Each of a pendant's three lamp caps ends in a thin cone, spun from 0.6 mm steel, with a flat top about 23.5 mm across and a 10.2 mm hole. An M10 threaded tube comes up through it. On the outer lamps a finial with a 13 mm foot screws onto this tube; on the middle lamp a plain 14 mm tube presses down in the same place.

What is missing is the piece between. It has to spread that pressure, up to 1 kN, over the thin cone, and lead the eye from the wide cone to the narrow piece above, in about 10 mm of height or less. The surroundings are brass-coloured and the room is dry. One design serves all three places, 4,500 a year.

Pressed straight onto 0.6 mm sheet, a 13 mm foot would bear only on a narrow ring beside the hole. A solid ring with a wider base spreads the force over the cone's whole flat: 1,000 N / 352 mm² = 2.8 MPa.

I turn it from C360 brass bar and tumble and lacquer it, so its colour is right without plating.

The foot is 25 mm across and covers the edge of the flat. After a 1 mm rim the side curves in, slightly bulged, to 18 mm at the top, 8 mm up. That top is wide enough for both the 13 mm foot and the 14 mm tube. The finial's foot bears there with 1,000 / 51 mm² = 20 MPa.

The hole is a plain 10.2 mm. It slips over the thread and centres on it, so the ring needs no thread of its own.

CAD program (OpenSCAD, mm):

```openscad
// Seat ring.

$fn = 96;

M10_CLEAR = 10.2;
RING_H = 8;
BASE_R = 12.5;
BASE_H = 1;
TOP_R = 9;
SEAT_R = 20;
SEAT_STEPS = 16;

// centre of the convex seat arc
dx = TOP_R - BASE_R;
dz = RING_H - BASE_H;
chord = norm([dx, dz]);
seat_depth = sqrt(pow(SEAT_R, 2) - pow(chord / 2, 2));
seat_centre = [
    (BASE_R + TOP_R) / 2 - seat_depth * dz / chord,
    (BASE_H + RING_H) / 2 + seat_depth * dx / chord
];

seat_start = atan2(BASE_H - seat_centre[1], BASE_R - seat_centre[0]);
seat_end = atan2(RING_H - seat_centre[1], TOP_R - seat_centre[0]);

module seat() {
    rotate_extrude()
        polygon([
            [M10_CLEAR / 2, 0],
            [BASE_R, 0],
            [BASE_R, BASE_H],
            for (i = [1 : SEAT_STEPS - 1])
                let (a = seat_start + (seat_end - seat_start) * i / SEAT_STEPS)
                    seat_centre + SEAT_R * [cos(a), sin(a)],
            [TOP_R, RING_H],
            [M10_CLEAR / 2, RING_H]
        ]);
}

seat();
```
